We need a flexible cover that keeps grinding dust out of a greased ball guide. It spans the ring-shaped gap between a fixed housing and an 80 mm spindle body.

Take the housing's web face as datum, with distances forward. A ring with a 100 mm bore clamps the outer edge on that face, leaving 0.8 mm for it, and reaches 12 mm forward. The web has a groove 2.1 wide and 1.2 deep at mean radius 50.35. The body has a groove 78.4 in diameter and 3.2 wide, centred 10 mm forward; a band of 82.2 bore and 2.8 width closes over it.

The body slides 10 mm back and tilts 4° in any direction about a point on its axis that slides with it, 15.5 mm behind the datum at home. It reaches full tilt only when it is 3.5 to 6.4 mm back. The cover must add as little force as possible. It meets grease inside and abrasive dust outside. Yearly need: 200, plus spares.

Little force over 10 mm of slide means that the rubber must roll and never stretch. The section has one deep fold, with about 30 mm of skin between rim and collar, where the straight distance is only 12 mm at home. The skin is 0.8 mm thick, and the fold's outer radii are 2.5 mm.

Nitrile rubber resists the grease; 50 Shore A keeps it soft. A folded skin with thick ends cannot be cut from sheet, so it is pressed in a two-part mould.

The 1 mm rim lies over the web's groove, and a bead 1.4 by 1.2 mm drops into that groove to hold it against pull. Rim and bead are 2.2 mm high together and are clamped to 2.0, a squeeze of 9%. The collar is 3 mm wide and 2.3 thick. Between groove and band it has 1.9 mm, a squeeze of 17%, which seals it and keeps it on the moving body.

CAD program (CadQuery, mm):

```python
"""Front diaphragm."""

import cadquery as cq

EDGE, LEAD = 0.3, 0.5  # broken edge, lead-in chamfer
RETAINER_ID = 100
RETAINER_L = 5
FRONT_WEB_Z = 7
RIM_T = 1
BEAD_W = 1.4
BEAD_H = 1.2
FRONT_BEAD_R = 50.35
SKIN = 0.8
SKIN_GAP = 0.2
FRONT_FOLD_H = 9
COLLAR_L, COLLAR_D, COLLAR_SEAT_D, COLLAR_GRIP = 3, 82.6, 78.4, 0.4  # the collar lies in a groove of the spindle body
FRONT_RIDGE = RETAINER_L + FRONT_WEB_Z - LEAD
FRONT_FOLDS = (RETAINER_ID, FRONT_RIDGE, FRONT_FOLD_H)


def fold_centres(opening, ridge, depth):
    """The middles of a diaphragm's outer and inner fold, and their outside radius."""
    wall, leg = opening / 2 - SKIN_GAP, COLLAR_D / 2 - SKIN
    radius = (wall - leg + SKIN) / 4
    return (wall - radius, ridge - radius), (leg + radius, ridge - depth + radius), radius


def diaphragm_section(folds, bead_r):
    """A beaded rim, a wall that rises to a ridge, one deep fold, and a collar for the groove of the spindle body."""
    (crest, valley, large), ridge = fold_centres(*folds), folds[1]
    wall, rim, small = crest[0] + large, bead_r + BEAD_W / 2, large - SKIN
    bore, outside = (COLLAR_SEAT_D - COLLAR_GRIP) / 2, COLLAR_D / 2
    return (
        cq.Workplane("XZ")
        .moveTo(wall - SKIN, crest[1])
        .lineTo(wall - SKIN, 0)
        .lineTo(rim - BEAD_W, 0)
        .lineTo(rim - BEAD_W, -BEAD_H)
        .lineTo(rim, -BEAD_H)
        .lineTo(rim, RIM_T)
        .lineTo(wall, RIM_T)
        .lineTo(wall, crest[1])
        .threePointArc((crest[0], crest[1] + large), (crest[0] - large, crest[1]))
        .lineTo(valley[0] + small, valley[1])
        .threePointArc((valley[0], valley[1] - small), (outside, valley[1]))
        .lineTo(outside, ridge - EDGE)
        .lineTo(outside - EDGE, ridge)
        .lineTo(bore, ridge)
        .lineTo(bore, ridge - COLLAR_L)
        .lineTo(outside - SKIN, ridge - COLLAR_L)
        .lineTo(outside - SKIN, valley[1])
        .threePointArc((valley[0], valley[1] - large), (valley[0] + large, valley[1]))
        .lineTo(crest[0] - small, crest[1])
        .threePointArc((crest[0], crest[1] + small), (wall - SKIN, crest[1]))
        .close()
    )


result = diaphragm_section(FRONT_FOLDS, FRONT_BEAD_R).revolve(360, (0, 0, 0), (0, 1, 0))
```
